- The threaded core of the knob that sets the thread tension on a sewing machine. Turned by hand, it squeezes a spring against two discs.
- Stud: M5, slit lengthwise. Its end lies 6.5 mm beyond the spring's seat on the nut at the usual setting.
- Spring: 6.6 mm inside, 8.2 mm outside, pushing outward with up to about 20 N.
- Knob: moulded ABS, 23 mm across its rim. It must turn with the nut and not come off when pulled. Measured outward from the spring's seat, it reaches from -9 to 7 mm, and its hub is 13 mm across at the outer end.
- Adjusted many times a day, with dry or slightly oily fingers.
- The outer end stays in sight.
- Yearly need: 2,000.

Plastic would wear under a steel spring and on a slit thread, so the knob gets a steel core that takes both.

The inner face is flat out to 8.4 mm in diameter, so the whole 8.2 mm spring bears on steel. The M5 thread is 6 mm long, which is 7.5 turns. For 20 N far less would do; the length keeps the wide knob from tilting on its stud.

The shank is 9 mm in diameter and knurled, and the ABS is moulded round it over 6.7 mm. In the knob's 13 mm hub that leaves 2 mm of plastic. The knurl passes on the turning. At the outer end a 13 mm brim overlaps the plastic by 2 mm, so a pull on the knob bears on steel and not on the knurl alone.

A recess 2.5 mm deep and at least 7 mm wide in the outer face takes the stud's end, which stands 0.5 mm into it at the usual setting.

All of this is round, so it is turned from free-cutting bar. Chrome protects the visible end.

The part in CadQuery (millimetres):

```python
"""Tension nut. The knob is moulded over its knurled shank."""

import cadquery as cq

NUT_D = 9
NUT_SHANK = 7
NUT_THREAD = 6
NUT_BRIM = 13

top = NUT_SHANK + 1.5
nut = (
    cq.Workplane("XZ")
    .moveTo(2.5, 0)
    .lineTo(4.2, 0)
    .lineTo(NUT_D / 2, 0.3)
    .lineTo(NUT_D / 2, NUT_SHANK - 0.5)
    .tangentArcPoint((0.5, 0.5))
    .lineTo(NUT_BRIM / 2, NUT_SHANK)
    .lineTo(NUT_BRIM / 2, top - 0.6)
    .tangentArcPoint((-0.6, 0.6))
    .lineTo(4, top)
    .lineTo(3.5, NUT_THREAD)
    .lineTo(2.5, NUT_THREAD)
    .close()
    .revolve(360, (0, 0, 0), (0, 1, 0))
)

result = nut
```
